- Gives a painter a place to hang one or two spray guns by their hooks, on the front of a washer cabinet, while he sets them up.
- Fixed to two steel angle posts. Each has an 8.2 mm hole through its 3 mm front flange; the holes are level and 458 mm apart.
- Datum is the posts' front face. Gun hooks need 25 mm of free depth in front of it. The lid's edge overhangs by 53 mm, and nothing may stick out past it.
- Load: 20 N, anywhere along the width.
- Gets knocked, and splashed with thinner.
- 1,000 a year.

A single bent rod does this without brackets. I use 8 mm mild steel, which fits the holes and welds to the posts, and it is coated together with them.

With 20 N in the middle of the 458 mm span, the stress is 20 x 458 / 4 / 50 = 46 MPa and the sag about 1 mm. A 6 mm rod would sag three times as much and look flimsy.

The rod runs 34 mm in front of the posts, centre to face. That leaves 30 mm for the hooks, and its front is at 38 mm, well behind the lid's edge. Each end passes through its flange and stands 5 mm out behind, so the weld has something to hold. The two bends have a 12 mm centre-line radius, 8 mm inside, one rod diameter, which a wire bender forms easily.

CAD program (CadQuery, mm):

```python
"""Holder rod. Y = 0 is the middle of the stand's depth; the posts' front face is at Y = -200, and the front is towards -Y."""

import cadquery as cq

STAND_D = 400
ROD_D = 8
ROD_BEND = 12
ROD_X = 229
ROD_OUT = 34
ROD_IN = 8

y_end = -STAND_D / 2 + ROD_IN
y_bar = -STAND_D / 2 - ROD_OUT

path = (
    cq.Workplane("XY")
    .moveTo(-ROD_X, y_end)
    .lineTo(-ROD_X, y_bar + ROD_BEND)
    .tangentArcPoint((-ROD_X + ROD_BEND, y_bar), relative=False)
    .lineTo(ROD_X - ROD_BEND, y_bar)
    .tangentArcPoint((ROD_X, y_bar + ROD_BEND), relative=False)
    .lineTo(ROD_X, y_end)
)

result = (
    cq.Workplane("XZ", origin=(-ROD_X, y_end, 0))
    .circle(ROD_D / 2)
    .sweep(path)
)
```
